- Catches dog waste tipped by a swinging scoop; wardens pull it out rearward by hand, empty it and hose it.
- Datum: x from the middle plane, y rearward from the body's axis, z up from two rails.
- Tunnel: 141.8 mm wide at the top, ceiling at z = 82.5. A step in the floor, 8 high, stops the bin at y = 53.
- Rear: follows the round housing, radius 185; a latch outside overlaps its top 9.5 mm.
- Scoop: turns about a cross axis at y = 50, z = 42. Ahead of y = 50 the bin must stay within 41 mm of that axis, and ahead of y = 73 within 124 mm of width: the tipped scoop's sides reach back that far.
- Waste drops at about y = 53, z = 82. Five droppings, 500 g in all.
- A ring magnet, 8 × 2 with a 2.5 hole, at (17, 177), close under the ceiling, tells a sensor that the bin is in.
- 300 a year.

Waste falls right at the front of the tunnel, so a plain box would catch it on its edge. The bin gets a nose that reaches forward over the floor's step to y = 13, 40 mm ahead of the drop. The nose is 123 mm wide. Its sill and its sloping chin keep it inside the scoop's circle: their front corners lie 39 mm from the axis.

The body is 140.6 mm wide and 81.5 mm high, which leaves 0.6 mm at each side of the tunnel's top and 1 mm above. A heap under the scoop is estimated at 0.55 litre, enough for five droppings.

The rear wall is set back over 56 mm, with a bar across the gap. Fingers reach in under the bar and hook behind it, so no handle stands out. A boss with a screw hole holds the magnet.

Polypropylene washes clean and doesn't absorb moisture. The walls are 2 mm, with 1° of draft, so the core lifts out upward.

CAD program (FreeCAD, mm):

```python
"""Bin. Heights are from the ground, with the rails at z = 39: take off 39 for the brief's z. The pan (the brief's scoop) empties 40 behind the sill, from 80 above the floor: a heap of 45 degrees is 0.55 litre, five droppings. The fingers hook behind the bar across its rear."""

import FreeCAD as App
import Part
from FreeCAD import Vector
from math import atan2, cos, degrees, radians, sin, sqrt, tan

DRAFT = 1.0
SLOPE = tan(radians(DRAFT))
SMALL_BOSS_D, SMALL_PILOT_D = 5, 1.7  # 2.2 thread-forming screws
TOP = 210
FLOOR_TOP = 47
PAN_Y = 50
BIN_HALF, BIN_Y, BIN_Z, BIN_TOP, BIN_SILL, BIN_T, BIN_R = 70.3, 53, 39, 120.5, 94, 2, 185
NOSE_HALF, NOSE_Y, NOSE_KNEE_Z, NOSE_ROOT_Y = 61.5, 13, 68, 77  # the drawer's nose reaches between the pan's sides
GRIP_W = 56
GRIP_Y = 166
BIN_MAGNET = (17, 177)
BIN_MAGNET_SEAT = 116.5


def outline(*points):
    """The face of a closed outline (y, z) at x = 0."""
    corners = [Vector(0, y, z) for y, z in points]
    return Part.Face(Part.makePolygon(corners + corners[:1]))


def across(face, half):
    """A face at x = 0 drawn out to both sides."""
    return face.translated(Vector(-half, 0, 0)).extrude(Vector(2 * half, 0, 0))


def turned(*points):
    """The solid of an outline (r, z) revolved about z."""
    corners = [Vector(r, 0, z) for r, z in points]
    face = Part.Face(Part.makePolygon(corners + corners[:1]))
    return face.revolve(Vector(0, 0, 0), Vector(0, 0, 1), 360)


def boss(d, root, tip):
    """A drafted round boss or pocket, d across at its tip."""
    height = abs(tip - root)
    return Part.makeCone(d / 2 + height * SLOPE, d / 2, height, Vector(0, 0, root), Vector(0, 0, tip - root))


def pilot(mouth, end, d):
    """The hole for a thread-forming screw, with its lead-in."""
    way = 1 if end > mouth else -1
    return turned((0, mouth), (d / 2 + 0.4, mouth), (d / 2, mouth + way * 0.4), (d / 2, end), (0, end))


def bin_plan(inset, z):
    """The drawer's plan at the height z, drawn in by inset."""
    r = 5
    lean = degrees(atan2(BIN_HALF - NOSE_HALF, 15))
    reach = r * tan(radians(lean / 2))
    side_x, grip_x = BIN_HALF - r, GRIP_W / 2 + r
    side_y = sqrt((BIN_R - r) ** 2 - side_x ** 2)
    grip_y = sqrt((BIN_R - r) ** 2 - grip_x ** 2)
    side_angle = degrees(atan2(side_y, side_x))
    grip_angle = degrees(atan2(grip_y, grip_x))

    # centre, radius, start and end angle; the hollow corners run clockwise
    arcs = [
        (NOSE_HALF - r, NOSE_Y + r, r, -90, 0),
        (NOSE_HALF + r, NOSE_ROOT_Y - reach, r, 180, 180 - lean),
        (side_x, NOSE_ROOT_Y + 15 + reach, r, -lean, 0),
        (side_x, side_y, r, 0, side_angle),
        (0, 0, BIN_R, side_angle, grip_angle),
        (grip_x, grip_y, r, grip_angle, 180),
        (GRIP_W / 2 - r, GRIP_Y + r, r, 0, -90),
    ]
    arcs += [(-x, y, radius, 180 - end, 180 - start) for x, y, radius, start, end in reversed(arcs)]

    curves = []
    for x, y, radius, start, end in arcs:
        radius += -inset if end > start else inset
        curves.append([
            Vector(x + radius * cos(radians(a)), y + radius * sin(radians(a)), z)
            for a in (start, (start + end) / 2, end)
        ])
    edges = []
    for curve, following in zip(curves, curves[1:] + curves[:1]):
        edges.append(Part.Arc(*curve).toShape())
        if curve[2].distanceToPoint(following[0]) > 1e-6:
            edges.append(Part.LineSegment(curve[2], following[0]).toShape())
    return Part.Wire(edges)


def bin_body(inset=0):
    """The drawer's outside, or a face that far inside it. Its nose overhangs the floor's step."""
    height = BIN_TOP - BIN_Z - inset
    body = Part.makeLoft([bin_plan(inset, BIN_TOP), bin_plan(inset + height * SLOPE, BIN_Z + inset)], True, True)
    chin = outline((-50, 0), (BIN_Y + FLOOR_TOP * SLOPE, 0), (BIN_Y - SLOPE, FLOOR_TOP + 1), (NOSE_Y, NOSE_KNEE_Z), (-50, NOSE_KNEE_Z))
    if inset:
        chin = chin.makeOffset2D(inset, join=2)
    return body.cut(across(chin, 120))


def bin_mouth():
    """The cut-out over the sill, which the pan's back sweeps over."""
    sill = (NOSE_Y + 7, BIN_SILL)
    back = (PAN_Y - 8, BIN_TOP - 6)
    mouth = across(outline((-50, BIN_SILL), sill, back, (NOSE_ROOT_Y - 5, BIN_TOP + 1), (-50, BIN_TOP + 1)), 120)
    for (y, z), radius in ((sill, 4), (back, 10)):
        corner = [e for e in mouth.Edges if e.CenterOfMass.distanceToPoint(Vector(0, y, z)) < 0.01]
        mouth = mouth.makeFillet(radius, corner)
    return mouth


bar = turned((BIN_R - 0.9, BIN_SILL), (BIN_R - 0.4, BIN_TOP), (BIN_R - 3.4, BIN_TOP), (BIN_R - 3.1, BIN_SILL))
bar = bar.common(Part.makeBox(GRIP_W + 12, 200, TOP, Vector(-GRIP_W / 2 - 6, 0, 0)))

drawer = bin_body()
drawer = drawer.cut(across(outline((BIN_Y - 1, BIN_Z), (BIN_Y + 1, BIN_Z), (BIN_Y - 1, BIN_Z + 2)), BIN_HALF))  # clears the 1.3 fillet at the foot of the floor's step

magnet = Vector(BIN_MAGNET[0], BIN_MAGNET[1], 0)
drawer = drawer.multiFuse([
    bar,
    boss(11.6, BIN_TOP, BIN_MAGNET_SEAT - BIN_T).translated(magnet),
    boss(SMALL_BOSS_D, BIN_MAGNET_SEAT, BIN_MAGNET_SEAT - 6.5).translated(magnet),
]).removeSplitter()
drawer = drawer.cut(boss(8.2, BIN_TOP, BIN_MAGNET_SEAT).translated(magnet))
drawer = drawer.cut(pilot(BIN_MAGNET_SEAT, BIN_MAGNET_SEAT - 5.2, SMALL_PILOT_D).translated(magnet))
drawer = drawer.cut(bin_body(BIN_T))
drawer = drawer.cut(bin_mouth())

result = drawer.removeSplitter()
Part.show(result)
```
